The body of a food gripper carries six soft air-driven fingers and hangs from a robot adapter. Datum: centre of the adapter's flat underside, 63 mm across; x across the finger rows, y along them.

- Adapter: M5 screws at y ±6; 4 mm air openings at x −7.5 (fingers) and +7.5 (suction cup).
- Suction cup: M5 thread underneath, central.
- Finger roots: mouths at x ±29.6, y 0 and ±39, 22.3 below the datum, tilted 15°, fingers splaying outward. Collars are D-shaped: R10.2 nose, flat 10.2 from the axis toward the middle, 21 wide. Their sealing bead, on a 17 mm circle, needs a ceiling 10.5 above the mouth. A soft band just inside the mouth, 0.55 proud of the collar all round, keeps juice out.
- Each root's steel tongue, 11 round with flats 8.6 apart across x, must stop 16.5 above the mouth. An M3×10 screw enters from above.

Air, at most 1.2 bar, enters beside the tongue. Juice, daily washing. At most 110 g. 150 a year, no mould.

Six tilted sockets joined by crossing air ways suit laser sintering in PA12, which needs no mould and keeps the mass down. It is built on end, so the flat sealing faces have no layer steps. As sintered, though, PA12 is rough and slightly porous, and juice would lodge in it despite washing. So the body is vapour-smoothed to a surface approved for food contact, once the air ways are clear of powder and before the inserts go in. The solvent makes the skin flow closed rather than cutting it away, so the sockets keep their play.

Each socket follows its collar with 0.2 mm play, which leaves the band at the mouth a squeeze of 0.35 mm. Above its ceiling a 13.8 mm well brings air round the tongue, and a keyed pocket 2 mm deep stops the tongue at 16.5 mm. The lobe is 20 mm high, which leaves 3.5 mm of roof under the screw's head.

A 4.5 mm gallery runs along each row from the rear face, straight so that a rod clears it. Ducts of 4 mm link the galleries to the wells. A separate 3 mm duct feeds the suction cup.

The boss stands above everything else, so the wide adapter lands on it alone. It has seats for O-rings at the ports and rim. Stepped 6.4 mm holes take headed M5 inserts, since threads in nylon would wear.

The model, in CadQuery:

```python
"""Base. z points up, and the brief's datum, the centre of the adapter's underside, is at z = 88.8."""
# Laser-sintered PA12, vapour-smoothed for food contact after its powder is cleared and before the inserts go in

import math
import cadquery as cq

SPLAY = 15
FINGER_DISTANCE, FINGER_PITCH = 67, 39
ROWS = (-FINGER_PITCH, 0, FINGER_PITCH)
SIDES = (0, 180)
MOUTH_Z = 66.5
FACE_X = -9.5
RIBS, RIB_PITCH, FIRST_PAD = 7, 8.3, 6.7
PAD_HEIGHT = 1.6
COLLAR_R = 10.2
COLLAR_WIDTH = 21
COLLAR_CORNER_R = 2
LOBE_HEIGHT, LOBE_WIDTH, LOBE_CORNER_R = 20, 26.5, 3.5
LOBE_FACE_X, LOBE_NOSE_X, LOBE_NOSE_R = -12.5, 0.4, 12.2
NOTCH_X, NOTCH_R = -3.5, 3
SPINE_LENGTH, SPINE_BOTTOM, SPINE_TOP = 94, 67.5, 82.3
CREASE_R, TOP_EDGE_R, BOTTOM_EDGE_R, BLEND_R = 4, 2.2, 0.8, 1.8
BOSS_D, BOSS_TOP, BOSS_BLEND_R = 29.5, 88.8, 3.5
PORT_X, PORT_D, MOUNT_Y = 7.5, 4, 6
SOCKET_DEPTH, SOCKET_PLAY, SOCKET_LEAD = 10.5, 0.2, 0.4
PLENUM_D, PLENUM_HEIGHT, KEY_DEPTH = 13.8, 4, 2  # an open well over each socket, and in its ceiling the pocket that keys the root insert
GALLERY_D, GALLERY_X, GALLERY_Z = 4.5, 9, 77.4  # one along each row, straight from the rear face
DUCT_D, DUCT_Z, DUCT_END_X = 4, 78.2, 21.5  # straight across, into the wells
CUP_DUCT_D, CUP_PORT_DEPTH = 3, 3
STOPPER_D, STOPPER_LENGTH, GLUE_GAP = 5.4, 4.5, 0.1  # closes a gallery once it is rodded clear
LEAD_IN = 0.3
TONGUE_D, TONGUE_FLATS = 11, 8.6  # grip for fitting it, and key against turning with the screw
SET_HEAD_D, SET_HEAD, SET_HEAD_PLAY = 7.5, 0.8, 0.1
SET_HOLE_D = 6.4
SET_WELL = 1.2
MOUNT_INSERT, CUP_INSERT = 9.5, 5.8  # lengths: for the robot's flange adapter, and for a spacer or suction cup
SCREW_HOLE = 3.4
RIM_SEAT = (27.4, 1.2)
PORT_SEAT = (7.9, 1.2)
SIN, COS = math.sin(math.radians(SPLAY)), math.cos(math.radians(SPLAY))
PADS = [FIRST_PAD + k * RIB_PITCH for k in range(RIBS)]
MOUTH_X = FINGER_DISTANCE / 2 - (FACE_X - PAD_HEIGHT) * COS - PADS[-1] * SIN
ROW = cq.Location((MOUTH_X, 0, MOUTH_Z), (0, 1, 0), -SPLAY)
TURNS = [cq.Location((0, 0, 0), (0, 0, 1), side) for side in SIDES]
SOCKETS = [turn * cq.Location((0, y, 0)) * ROW for turn in TURNS for y in ROWS]
PORTS = [(-PORT_X, 0), (PORT_X, 0)]  # fingers, suction cup
MOUNTS = [(0, -MOUNT_Y), (0, MOUNT_Y)]
GALLERY_MOUTHS = [(side * GALLERY_X, GALLERY_Z) for side in (-1, 1)]


def d_outline(nose_x, nose_r, face_x, width, corner_r):
    """The D of a finger's root: a flat face, two sides that lean in, and a round nose."""
    reach = math.hypot(face_x - nose_x, width / 2)
    turn = math.atan2(width / 2, face_x - nose_x) - math.acos(nose_r / reach)
    x, y = nose_x + nose_r * math.cos(turn), nose_r * math.sin(turn)
    outline = (
        cq.Workplane("XY")
        .moveTo(x, y)
        .lineTo(face_x, width / 2)
        .lineTo(face_x, -width / 2)
        .lineTo(x, -y)
        .threePointArc((nose_x + nose_r, 0), (x, y))
        .close()
    )
    return outline.val().fillet2D(corner_r, outline.vertices("<X").vals())


def collar_outline(more=0):
    """The collar's D, or one that much larger all round"""
    return d_outline(0, COLLAR_R + more, -COLLAR_R - more, COLLAR_WIDTH + 2 * more, COLLAR_CORNER_R + more)


def base_skin():
    """Two combs of three lobes, the spine between them, and the boss."""
    height = 1.5 * LOBE_HEIGHT
    lobe = (
        cq.Workplane("XY")
        .add(d_outline(LOBE_NOSE_X, LOBE_NOSE_R, LOBE_FACE_X, LOBE_WIDTH, LOBE_CORNER_R))
        .toPending()
        .extrude(height)
    )
    comb = (
        cq.Workplane("XY")
        .box(NOTCH_X - LOBE_FACE_X, 2 * FINGER_PITCH, height, centered=(False, True, False))
        .translate((LOBE_FACE_X, 0, 0))
    )
    for y in ROWS:
        comb = comb.union(lobe.translate((0, y, 0)))
    comb = (
        comb.edges("|Z")
        .filter(lambda e: math.isclose(e.Center().x, NOTCH_X, abs_tol=1e-4))
        .fillet(NOTCH_R)
        .faces("<Z")
        .edges()
        .fillet(BOTTOM_EDGE_R)
    )
    eave_x, _, eave_z = (ROW * cq.Location((LOBE_HEIGHT, 0, LOBE_HEIGHT))).toTuple()[0]
    crease_x = eave_x - (eave_z - SPINE_TOP) * COS / SIN

    base = (
        cq.Workplane("XY")
        .box(2 * (MOUTH_X + LOBE_FACE_X + 1), SPINE_LENGTH, LOBE_HEIGHT, centered=(True, True, False))
        .edges("|X")
        .fillet(BOTTOM_EDGE_R)
        .translate((0, 0, SPINE_BOTTOM))
    )
    for turn in TURNS:
        base = base.union(cq.Workplane(obj=comb.val().moved(turn * ROW)))
    seams = [e for f in base.faces().vals() for w in f.innerWires() for e in w.Edges()]
    base = base.newObject(seams).fillet(BLEND_R)

    # The top is level along the spine and rises with the lobes
    half = [(crease_x, SPINE_TOP), (eave_x, eave_z), (eave_x, eave_z + LOBE_HEIGHT)]
    above = (
        cq.Workplane("XZ")
        .polyline(half + [(-x, z) for x, z in reversed(half)])
        .close()
        .extrude(SPINE_LENGTH, both=True)
        .edges("|Y")
        .edges("<Z")
        .fillet(CREASE_R)
    )
    base = base.cut(above)
    rim = [
        e
        for f in base.faces().vals()
        if f.normalAt().z > 0.9
        for e in f.Edges()
        if e.Length() < 2 * FINGER_PITCH
    ]
    base = base.newObject(rim).fillet(TOP_EDGE_R)

    boss = cq.Workplane("XY", origin=(0, 0, GALLERY_Z)).circle(BOSS_D / 2).extrude(BOSS_TOP - GALLERY_Z)
    base = base.union(boss)

    def at_boss_foot(edge):
        p = edge.positionAt(0.5)
        return abs(p.z - SPINE_TOP) < 1 and math.isclose(math.hypot(p.x, p.y), BOSS_D / 2, abs_tol=0.005)

    return base.edges().filter(at_boss_foot).fillet(BOSS_BLEND_R)


def duct(start, end, d):
    """A straight air way"""
    run = cq.Vector(*end) - cq.Vector(*start)
    return cq.Workplane(obj=cq.Solid.makeCylinder(d / 2, run.Length, cq.Vector(*start), run))


def tongue_outline(more=0):
    """The root insert's tongue, round with two flats, or a pocket that much larger"""
    r, x = TONGUE_D / 2 + more, TONGUE_FLATS / 2 + more
    y = math.sqrt(r**2 - x**2)
    return (
        cq.Workplane("XY")
        .moveTo(x, -y)
        .lineTo(x, y)
        .threePointArc((0, r), (-x, y))
        .lineTo(-x, -y)
        .threePointArc((0, -r), (x, -y))
        .close()
        .val()
    )


def socket_room():
    """A finger's socket and the pocket for the insert's tongue, each with its lead-in, the well between them, and the screw hole"""
    collar, key = collar_outline(SOCKET_PLAY), tongue_outline(SOCKET_PLAY)
    ceiling = cq.Workplane("XY", origin=(0, 0, SOCKET_DEPTH))
    room = ceiling.circle(PLENUM_D / 2).extrude(PLENUM_HEIGHT)
    for outline, z, depth in ((collar, 0, SOCKET_DEPTH), (key, SOCKET_DEPTH + PLENUM_HEIGHT, KEY_DEPTH)):
        pocket = cq.Workplane("XY").add(outline.moved(cq.Location((0, 0, z)))).toPending().extrude(depth)
        wide = outline.offset2D(2 * SOCKET_LEAD, "intersection")[0]
        lead = cq.Solid.makeLoft(
            [
                outline.moved(cq.Location((0, 0, z + SOCKET_LEAD))),
                wide.moved(cq.Location((0, 0, z - SOCKET_LEAD))),
            ]
        )
        room = room.union(pocket.union(cq.Workplane(obj=lead)))
    screw_hole = (
        cq.Workplane("XY", origin=(0, 0, SOCKET_DEPTH))
        .circle(SCREW_HOLE / 2)
        .extrude(LOBE_HEIGHT - SOCKET_DEPTH + 1)
    )
    return room.union(screw_hole)


def insert_seat(length):
    """For a heat-set insert: the recess of its head, a lead-in, and its hole"""
    head_r, hole_r = SET_HEAD_D / 2 + SET_HEAD_PLAY, SET_HOLE_D / 2
    return (
        cq.Workplane("XZ")
        .polyline(
            [
                (0, 0),
                (head_r, 0),
                (head_r, -SET_HEAD),
                (hole_r + LEAD_IN, -SET_HEAD),
                (hole_r, -SET_HEAD - LEAD_IN),
                (hole_r, -length - SET_WELL),
                (0, -length - SET_WELL),
            ]
        )
        .close()
        .revolve(360, (0, 0, 0), (0, 1, 0))
    )


skin, socket, mount_seat, cup_seat = base_skin(), socket_room(), insert_seat(MOUNT_INSERT), insert_seat(CUP_INSERT)
# Every air way is straight and open at both ends, so that a rod and an air jet clear its powder
air_ways = [
    *[duct((side * GALLERY_X, SPINE_LENGTH / 2, GALLERY_Z), (side * GALLERY_X, ROWS[0], GALLERY_Z), GALLERY_D) for side in (1, -1)],
    *[duct((-DUCT_END_X, y, DUCT_Z), (DUCT_END_X, y, DUCT_Z), DUCT_D) for y in (ROWS[0], ROWS[-1])],  # from well to well, through both galleries
    *[duct((side * GALLERY_X, 0, DUCT_Z), (side * DUCT_END_X, 0, DUCT_Z), DUCT_D) for side in (1, -1)],  # to the middle wells
    duct((*PORTS[0], BOSS_TOP), (*PORTS[0], GALLERY_Z), PORT_D),  # from the finger port into its gallery
    duct((*PORTS[1], BOSS_TOP), (*PORTS[1], BOSS_TOP - CUP_PORT_DEPTH - 1), PORT_D),
    duct((*PORTS[1], BOSS_TOP - CUP_PORT_DEPTH), (0, 0, SPINE_BOTTOM + CUP_INSERT), CUP_DUCT_D),  # from the cup port to the accessory thread
]
base = skin
for place in SOCKETS:
    base = base.cut(cq.Workplane(obj=socket.val().moved(place)))
for air in air_ways:
    base = base.cut(air)
# Seats in the boss: adapter seal, port seals, mounting inserts
base = base.cut(
    cq.Workplane("XY", origin=(0, 0, BOSS_TOP))
    .circle(BOSS_D / 2 + 1)
    .circle(RIM_SEAT[0] / 2)
    .extrude(-RIM_SEAT[1])
)
base = base.cut(
    cq.Workplane("XY", origin=(0, 0, BOSS_TOP))
    .pushPoints(PORTS)
    .circle(PORT_SEAT[0] / 2)
    .extrude(-PORT_SEAT[1])
)
for x, y in MOUNTS:
    base = base.cut(mount_seat.translate((x, y, BOSS_TOP)))
# Seats of the accessory insert and the gallery stoppers
base = base.cut(cup_seat.rotate((0, 0, 0), (1, 0, 0), 180).translate((0, 0, SPINE_BOTTOM)))
base = base.cut(
    cq.Workplane("XZ", origin=(0, SPINE_LENGTH / 2, 0))
    .pushPoints(GALLERY_MOUTHS)
    .circle(STOPPER_D / 2 + GLUE_GAP)
    .extrude(STOPPER_LENGTH)
)

result = base
```
